A glove port sits in a PVC door 8 mm thick: its flange, 274 mm across, lies on the outer face over an O-ring, and its sleeve of 220 mm passes through a hole of 220.5 mm in the pane. We need the counterpart on the inner face, which draws the flange onto its O-ring and spreads the clamping force over the pane; the flange offers eight evenly spaced M5 threads, 14 mm deep, on a circle of 240 mm. Behind the pane the cuff of a rubber glove begins after 20 mm and a lock bar passes 142 mm from the port's centre, the operator may push or pull with 100 N, the air holds acid fumes, and 40 pieces are needed a year.

A full ring presses on the pane all round the hole, where eight single washers would load it only at the screws. It has the flange's outside diameter of 274 mm, so the pane is gripped between equal rims, and it stays 5 mm clear of the lock bar. The bore of 220.5 mm matches the hole in the pane and passes the sleeve.

The operator's pull is small: 100 N / 8 = 12.5 N for each screw. The ring's main task is to keep the O-ring evenly pressed.

It is routed from 12 mm PP sheet, which bears the fumes; a flat ring needs no other process. The thickness leaves 8 mm to the glove's cuff and about 9 mm of solid PP under each countersink. M5 x 30 screws then reach 30 - 12 - 8 = 10 mm into the flange. Their heads lie flush, so that nothing stands out where the glove could catch.

The model, in build123d:

```python
"""Port clamp ring."""

import math
from build123d import *

RIGHT = (1, 0, 0)
BACK = (0, 1, 0)
UP = (0, 0, 1)
DOWN = (0, 0, -1)


def polar(r, angles):
    return [(r * math.cos(math.radians(a)), r * math.sin(math.radians(a))) for a in angles]


PORT_D = 274
SLEEVE_D = 220
CLAMP_RING = 12
PORT_HOLE = SLEEVE_D + 0.5
PORT_SCREWS = polar(120, range(0, 360, 45))


def at(point, way=UP, x=None):
    """The place whose z axis runs from the point along the way."""
    return Location(Plane(point, x_dir=x or (BACK if abs(way[0]) > 0.9 else RIGHT), z_dir=way))


def figure(sketch, corners, r=0):
    """Inside the sketch, a polygon with corner radius r. A corner's third value is a radius of its own."""
    with BuildLine(mode=Mode.PRIVATE) as outline:
        Polyline(*[corner[:2] for corner in corners], close=True)
    make_face(outline.edges())
    for u, v, *own in corners:
        if own or r:
            fillet(sketch.vertices().sort_by_distance((u, v, 0))[0], own[0] if own else r)


def sunk_holes(size, points, z, way, depth):
    """Clearance holes for ISO 10642 screws, which go in along the way."""
    with Locations(*[at((u, v, z), tuple(-c for c in way)) for u, v in points]):
        CounterSinkHole({4: 4.5, 5: 5.5, 6: 6.6, 8: 9}[size] / 2, 1.12 * size, depth, 90)


def turned(profile, mode=Mode.ADD, place=Location()):
    """A closed profile of (radius, z), revolved about the z axis of the place."""
    with BuildSketch(Plane(place * Location(Plane.XZ))) as section:
        figure(section, profile)
    revolve(section.sketch, Axis(place), mode=mode)


def ring(outside, inside, zs, mode=Mode.ADD, place=Location()):
    turned([(inside / 2, zs[0]), (outside / 2, zs[0]), (outside / 2, zs[1]), (inside / 2, zs[1])], mode, place)


with BuildPart() as part:
    ring(PORT_D, PORT_HOLE, (0, CLAMP_RING))
    sunk_holes(5, PORT_SCREWS, CLAMP_RING, DOWN, CLAMP_RING)

result = part.part
```
